- A finger grip for two locking screws on a folding stool, 40,000 a year.
- It is fixed for good on an M8 steel stud that ends in a knurled head, 9 mm across and 4 mm high.
- Datum: the underside of that head, with the shank pointing down.
- The nearer of the two bosses the studs turn in has its face 9.8 mm below the datum when tight. Leave at least 5 mm there for fingertips and wear.
- Turned by hand only, often with sweaty fingers.
- Gets knocked in a van; it must not crack or work loose.

Zinc cast straight round the stud's head makes the joint and the grip in one shot, with nothing to press or glue. It stands knocks, and it is chromed with the thread masked.

The knob is 17 mm across and 9 mm high. It starts 2.5 mm below the head and ends 2.5 mm above it, so the head is shut in on every side and can't pull out either way. Round the head at least 3 mm of zinc remains under the ribs. The gap to the nearer boss is 9.8 − 2.5 = 7.3 mm.

Twenty-four ribs, 0.7 mm deep, give wet fingers a hold. They run along the axis, the way the die opens, with 1° of draft so the knob leaves it cleanly.

The model, in FreeCAD:

```python
"""Knob."""

from math import cos, degrees, radians, sin, tan

import FreeCAD as App
import Part
from FreeCAD import Vector

draft = 1
thread = 8
stud_len, dog_d, dog_len, stud_head_d, stud_head_h = 24.5, 6, 3, 9, 4
knob_d, knob_h, knob_ribs, knob_from = 17, 9, 24, -2.5

Z = Vector(0, 0, 1)


def polar(r, angle):
    return (r * cos(radians(angle)), r * sin(radians(angle)))


def stud_profile(shank_d):
    """Half section, with the underside of the head at z = 0."""
    dog, shank, head, neck = dog_d / 2, shank_d / 2, stud_head_d / 2, dog_len - stud_len
    return [(0, -stud_len), (dog - 0.4, -stud_len), (dog, 0.4 - stud_len), (dog, neck), (dog + 0.3, neck), (shank, neck + 0.5), (shank, 0),
            (head - 0.3, 0), (head, 0.3), (head, stud_head_h - 0.4), (head - 0.4, stud_head_h), (0, stud_head_h)]


def make_stud():
    """M8 with a pin end; the knurled head is cast into the knob."""
    points = [Vector(r, 0, z) for r, z in stud_profile(thread)]
    return Part.Face(Part.makePolygon(points + points[:1])).revolve(Vector(0, 0, 0), Z, 360)


def drafted_prism(points, height, angle):
    """Prism on a counterclockwise outline, narrowing upwards, with conical inside corners."""
    inset = height * tan(radians(angle))
    rise = Z * height
    count = len(points)
    normals = [Z.cross(points[(i + 1) % count] - points[i]).normalize() for i in range(count)]

    faces = [Part.Face(Part.makePolygon(points + points[:1]))]
    corners = []  # top points where one side ends and the next begins
    arcs = []
    for i, p in enumerate(points):
        before, after = normals[i - 1], normals[i]
        if before.cross(after).z > 0:
            # outside corner: the sides meet in a sharp edge
            top = p + rise + (before + after) * (inset / (1 + before.dot(after)))
            corners.append((top, top))
            arcs.append(None)
        else:
            # inside corner: a cone with its tip on the outline
            end = p + rise + before * inset
            start = p + rise + after * inset
            middle = p + rise + (before + after).normalize() * inset
            corners.append((end, start))
            arcs.append(Part.Arc(end, middle, start).toShape())
            faces.append(Part.makeLine(p, start).revolve(p, Z, degrees(before.getAngle(after))))

    top_edges = []
    for i in range(count):
        j = (i + 1) % count
        start, end = corners[i][1], corners[j][0]
        faces.append(Part.Face(Part.makePolygon([points[i], points[j], end, start, points[i]])))
        if arcs[i]:
            top_edges.append(arcs[i])
        top_edges.append(Part.makeLine(start, end))
    faces.append(Part.Face(Part.Wire(top_edges)))

    skin = Part.makeCompound(faces)
    skin.sewShape()
    return Part.Solid(skin.Shells[0])


outline = [
    Vector(*polar(knob_d / 2 - deep, (k + f) * 360 / knob_ribs), knob_from)
    for k in range(knob_ribs)
    for deep, f in ((0, 0), (0, 0.35), (0.7, 0.55), (0.7, 0.8))
]
knob = drafted_prism(outline, knob_h, draft).cut(make_stud())

result = knob
Part.show(result)
```
